A plate clamp hangs on its track by a small steel hook, screwed to the upper edge of the clamp's back plate. The height at which the hook sits decides whether the lower jaw is level with the table. Welding and machining errors must be taken up here, once, at assembly.

- Back plate: 19.5 mm thick, upper edge milled flat. Datum: the middle of that edge.
- Two M6 threads in the edge, 18 mm either side of the datum, midway through the thickness.
- Hook: 60 mm wide, flat underneath where it covers the back plate, with matching clearance holes. Behind the plate, a 4 mm tongue reaches down into the track's groove.
- Nominal space between edge and hook: 2 mm, different on each clamp.
- Nothing between edge and hook may stand out in front of or behind the back plate.
- Load: the loosened clamp's 14 kg.
- Quantity: 120 a year.

The height is set once and then stays, so a fixed packing suits better than an adjusting screw, which could work loose. A flat shim between edge and hook is chosen by thickness for each clamp; the nominal one is 2.

Its outline is 18.5 x 60: 1 mm less deep than the back plate and as wide as the hook. At the plate's full 19.5 it could stand out by 0.3 mm, the play of its holes around the screws, and behind the back plate that would hold the clamp off its track. A depth of 18.5 with the holes midway keeps it at least 0.2 mm inside both faces. The clamp's weight of about 140 N hangs on the hook's screws, so the shim takes only their clamping force. What counts is even thickness, which plain S235 sheet gives.

Two 6.6 holes, 36 apart, let the hook's own screws pass through and hold the shim. It is laser-cut with 1 mm corners and zinc-plated.

The part in CadQuery (millimetres):

```python
"""Hook shim. x = 0 is the back plate's front face, away from the track, and z = 0 its upper edge; the brief's datum lies at x = 9.75."""

import cadquery as cq

CLEAR = {4: 4.5, 5: 5.5, 6: 6.6, 8: 9, 10: 11, 12: 13.5, 16: 17.5, 20: 22}  # ISO 273 clearance holes
GRIND = 0.5  # taken off each seating face
BACK_PLATE = 20
HOOK_W = 60
HOOK_SCREWS = 36
HOOK_SHIM_T = 2  # chosen to bring the lower jaw level with the table
HOOK_SHIM_IN = 0.5  # set in from both faces of the back plate, by more than the 0.3 play of its holes
BACK_T = BACK_PLATE - GRIND

result = (
    cq.Workplane("XY", origin=(BACK_T / 2, 0, 0))
    .rect(BACK_T - 2 * HOOK_SHIM_IN, HOOK_W)
    .extrude(HOOK_SHIM_T)
    .edges("|Z")
    .fillet(1)
    .faces(">Z")
    .workplane(origin=(BACK_T / 2, 0, HOOK_SHIM_T))
    .rarray(1, HOOK_SCREWS, 1, 2)
    .hole(CLEAR[6])
)
```
